An aileron hangs on three lugs behind the wing's fixed part. Design the wall that closes the wing there and holds the lugs.

Measure along the hinge from the aileron's inner end. The lugs are at 30, 225 and 420; each is 3 thick, with a tenon 4 high and 3 long that starts 13 ahead of the hinge. Ribs close the bay at -2 and 453, and two more end against the wall's front at 140 and 310. The skins run on to 5 ahead of the hinge. At the wall they stand about 23 apart at the inner end and 19.5 at the outer.

If the servo stalls, its link pulls with 91 N beside the middle lug. Spray reaches the rear face. Both wings together need 300 pieces a year, ideally all alike.

The middle lug decides how this wall must work. If it spanned only from rib to rib, 91 N over 170 mm would bend it with 3.9 N m. Beside the slot that is about 155 MPa, far above what plywood bears. So the wall reaches both skins and is bonded to them along its whole length, and the load has only some 10 mm to go.

That makes it a long taper, 454.2 mm long, about 22.5 high at the inner end and 19 at the outer, with 0.1 for adhesive at each edge. Its height is taken at the tighter of its two faces, so its square edges fit between the sloping skins.

To close the wing it has to reach a little past the aileron's ends. From 0 to 449 it would stop about 2 short of the inner end rib and a good 4 short of the outer one, and spray would get in there. So it runs from -1.4 to 452.8. That leaves at most 0.7 at each end, which is filled over its full height with thickened epoxy before the upper skin goes on.

I laser it from 3 mm birch plywood and varnish both faces against spray. The edges and slots stay bare, since adhesive on varnish holds no better than the varnish does. For the same reason the front is sanded bare where the two middle ribs are bonded to it. The thickness equals the tenons' length, so they end flush. Three slots of 3.3 × 4.3 take them. It is a plain flat piece, so it serves left and right alike.

The part in build123d (millimetres):

```python
"""Aileron web. Closes the panel ahead of the hinge."""

import math
from collections import namedtuple
from build123d import *

CUT = Mode.SUBTRACT
GLUE = 0.1  # bond line
PLY = 3
TENON_PLAY = 0.3
Panel = namedtuple("Panel", "x0 x1 le0 te0 le1 te1 thick camber skin")
OUTER = Panel(490, 1440, 492, 846, 535, 778, 0.13, 0.04, 0.6)
EDGE = 0.3  # half the room between the skins at the trailing edge
Flap = namedtuple("Flap", "panel x0 x1 share lugs rod horn_lug link travel")
AILERON = Flap(OUTER, 880, 1330, 0.77, (30, 225, 420), (-1, 614), 1, 74, 20)
HINGE_WEB = 13
LUG_TENON = 4


def span(middle, size):
    return middle - size / 2, middle + size / 2


def point(place, *xyz):
    return (place * Pos(*xyz)).position


def foil_point(le, te, thick, camber, t, off=0):
    """y, z on a section: t runs from 1 at the upper trailing edge over 0 at the nose to -1; off is measured outward."""
    def bare(t):
        u, chord = t * t, te - le
        half = 5 * thick * chord * (0.2969 * abs(t) - 0.126 * u - 0.3516 * u ** 2 + 0.2843 * u ** 3 - 0.1036 * u ** 4) + EDGE * u  # NACA four-digit
        return le + u * chord, camber * chord * u * (1 - u) * (1 - 0.55 * u) / 0.187 + math.copysign(half, t)
    (y, z), (y0, z0), (y1, z1) = bare(t), bare(t - 1e-4), bare(t + 1e-4)
    run = math.hypot(y1 - y0, z1 - z0)
    return y - off * (z1 - z0) / run, z + off * (y1 - y0) / run


def section_of(panel, x):
    f = (x - panel.x0) / (panel.x1 - panel.x0)
    return panel.le0 + f * (panel.le1 - panel.le0), panel.te0 + f * (panel.te1 - panel.te0), panel.thick, panel.camber


def skin_z(panel, x, y, face, off=0):
    """Height of the upper (1) or lower (-1) skin's inside over the chord plane."""
    le, te, *shape = section_of(panel, x)
    return foil_point(le, te, *shape, face * math.sqrt(min(max((y - le) / (te - le), 0), 1)))[1] + face * off


def mortises(places, width, height):
    with Locations(*places):
        Rectangle(width + TENON_PLAY, height + TENON_PLAY, mode=CUT)


def hinge_point(flap, x, ahead=0):
    le, te, *_ = section_of(flap.panel, x)
    y = le + flap.share * (te - le)
    return Vector(x, y - ahead, (skin_z(flap.panel, x, y, 1) + skin_z(flap.panel, x, y, -1)) / 2)


def hinge_at(flap):
    """x along the hinge from the surface's inner end, y aft."""
    along = (hinge_point(flap, flap.x1) - hinge_point(flap, flap.x0)).normalized()
    return Location(Plane(hinge_point(flap, flap.x0), x_dir=along, z_dir=along.cross(Vector(0, 1, 0))))


def hinge_length(flap):
    return round((hinge_point(flap, flap.x1) - hinge_point(flap, flap.x0)).length) - 8


def web_at(flap):
    return hinge_at(flap) * Pos(0, -HINGE_WEB - PLY / 2, 0)


flap = AILERON

ends = (-1.4, hinge_length(flap) + 10.8)  # just clear of the end ribs; epoxy fills the rest

def edge(x, face):
    spots = [point(web_at(flap), x, y, 0) for y in span(0, PLY)]
    return x, face * min(face * (skin_z(flap.panel, p.X, p.Y, face, -GLUE) - p.Z) for p in spots)

with BuildPart() as web:
    with BuildSketch(Plane.XZ):
        Polygon(edge(ends[0], -1), edge(ends[1], -1), edge(ends[1], 1), edge(ends[0], 1), align=None)
        mortises([(lug, 0) for lug in flap.lugs], PLY, LUG_TENON)
    extrude(amount=PLY / 2, both=True)

result = web.part
```
